This is the main deck of a small quadcopter; nearly everything bolts to it. Datum: centre of the aircraft, x forward, y left.

Four arms, 7 mm thick, lie under it, clamped between it and a 3 mm belly plate. Their M3 screws come up from below at (±26, ±18.5), the screws of the four middle posts pass through them too, and each arm brings up to 4.6 N·m of bending. Above stand eight 6.35 mm posts on M3 screws at (87.5, ±17), (35, ±10), (−35, ±10) and (−97.5, ±9.5). The board stack needs four fixed M3 studs on a 30.5 mm square. A video unit is screwed from below at x = −47 and −73 on the centre line.

Two upright camera plates, 2.5 mm thick and centred at y = ±10.75, drop 7 mm long tabs in at x = 90 to 97 and must not shift fore and aft. A receiver plug passes a 7 mm opening at (25.5, 2). Keep it light. We need 10,000 a year, for outdoor use.

One flat plate can take every screw position, so I rout it from 3 mm phenolic laminate. The sheet is cheap, and the boards above sit on an insulator.

The outline follows the load. It is just under 50 mm wide at the arm screws, draws in to 34 mm between them, and narrows again towards the tail. That waist sees at most the bending of two arms, 9.2 N·m. Alone, a section of 34 × 3 mm would reach 180 MPa, more than phenolic laminate bears. But the arms and their screws tie it to the belly plate, 10 mm below from centre to centre, so the bending becomes 920 N along each plate, about 9 MPa here. A window between about x = 63 and 79 saves weight where nothing is mounted.

The arm screws and stack studs need threads, which 3 mm of laminate cannot hold well. Those eight holes are 4.2 mm for steel press nuts. The posts and video unit bring their own threads, so their holes are plain 3.2 mm.

The camera slots are 7.1 mm long, 0.05 mm more than the tab at each end, because their ends set the camera plates fore and aft. Across, they have 0.1 mm a side. A round cutter cannot leave a square corner, so the corners are relieved sideways and the end faces stay flat.

CAD program (CadQuery, mm):

```python
"""Lower plate."""

import math
import cadquery as cq

LOWER_T = 3
M3_CLEAR = 3.2
PRESS_NUT_HOLE = 4.2
NOSE_POST, MID_POST, TAIL_POST = (87.5, 17), (35, 10), (-97.5, 9.5)
ROOT_BOLT = (26, 18.5)
STACK = 30.5  # standard 30.5 x 30.5 flight stack
LEAD_HOLE, LEAD_HOLE_D = (25.5, 2), 7  # passes the receiver's plug
VIDEO_SCREWS = (-47, -73)
LOWER_NOSE = [(102, 0, 8), (103, 6, 3), (106, 9, 2), (105, 13.5, 3), (91, 22.5, 5), (84, 21, 4), (80, 16.5, 3), (45, 18, 6)]
LOWER_WAIST = [(28, 25, 5), (15, 20.5, 4), (9, 17, 3)]
LOWER_TAIL = [(-46, 18, 6), (-55, 12.5, 4), (-73, 12.5, 3), (-77.5, 18, 2), (-83.5, 18, 2), (-87.5, 14, 3), (-104, 14.5, 3), (-105, 6, 2), (-103, 0, 6)]
LOWER_SLOT = [(80, 0, 2), (76, 4, 2), (66, 4, 2), (62, 0, 2)]
ROTORS = {"front left": (1, 1, 1, 50), "front right": (1, -1, -1, 67), "rear right": (-1, -1, 1, 111), "rear left": (-1, 1, -1, 10)}
CAMERA_W = 19
CHEEK_T, CHEEK_PLAY, TAB_END_PLAY, TAB_RELIEF = 2.5, 0.1, 0.05, 1
LOWER_TAB = (90, 97)


def both(point):
    return [(point[0], point[1]), (point[0], -point[1])]


def four(point):
    return [(sx * point[0], sy * point[1]) for sx, sy, *_ in ROTORS.values()]


def rounded(rows):
    """A closed outline through rows of (x, y, corner radius)."""
    outline = None
    for before, (x, y, radius), after in zip(rows[-1:] + rows[:-1], rows, rows[1:] + rows[:1]):
        p = cq.Vector(x, y)
        a, b = (cq.Vector(*before[:2]) - p).normalized(), (cq.Vector(*after[:2]) - p).normalized()
        half = a.getAngle(b) / 2
        leg = radius / math.tan(half)
        start, end = p + a * leg, p + b * leg
        if outline is None:
            outline = cq.Workplane("XY").moveTo(start.x, start.y)
        else:
            outline = outline.lineTo(start.x, start.y)
        if radius:
            middle = p + (a + b).normalized() * (radius / math.sin(half) - radius)
            outline = outline.threePointArc((middle.x, middle.y), (end.x, end.y))
    return outline.close()


def symmetric(half):
    """The left half's rows and their mirror image; a row on the centre line without a radius is no corner."""
    return rounded([r for r in half if r[1] or r[2]] + [(x, -y, r) for x, y, r in half[::-1] if y])


def fore_and_aft(quarter):
    return [r for r in quarter if r[0]] + [(-x, y, r) for x, y, r in quarter[::-1] if x]


POSTS = [*both(NOSE_POST), *four(MID_POST), *both(TAIL_POST)]
STACK_HOLES = four((STACK / 2, STACK / 2))
CHEEK_Y = CAMERA_W / 2 + CHEEK_T / 2


def tab_slot(tab, side):
    """Its flat ends set the camera plate fore and aft; the corners are relieved to the sides"""
    length, width = tab[1] - tab[0] + 2 * TAB_END_PLAY, CHEEK_T + 2 * CHEEK_PLAY
    x, y, r = length / 2, width / 2, TAB_RELIEF
    return (
        cq.Workplane("XY", origin=(sum(tab) / 2, side * CHEEK_Y, 0))
        .moveTo(x, y)
        .threePointArc((x - r, y + r), (x - 2 * r, y))
        .lineTo(-x + 2 * r, y)
        .threePointArc((-x + r, y + r), (-x, y))
        .lineTo(-x, -y)
        .threePointArc((-x + r, -y - r), (-x + 2 * r, -y))
        .lineTo(x - 2 * r, -y)
        .threePointArc((x - r, -y - r), (x, -y))
        .close()
    )


plate = symmetric(LOWER_NOSE + fore_and_aft(LOWER_WAIST) + LOWER_TAIL).extrude(LOWER_T)
for opening in (symmetric(LOWER_SLOT), tab_slot(LOWER_TAB, 1), tab_slot(LOWER_TAB, -1)):
    plate = plate.cut(opening.extrude(LOWER_T))
plate = (
    plate.faces(">Z")
    .workplane(origin=(0, 0, 0))
    .pushPoints([*POSTS, *[(x, 0) for x in VIDEO_SCREWS]])
    .hole(M3_CLEAR)
    .pushPoints([*four(ROOT_BOLT), *STACK_HOLES])
    .hole(PRESS_NUT_HOLE)
    .pushPoints([LEAD_HOLE])
    .hole(LEAD_HOLE_D)
)

result = plate
```
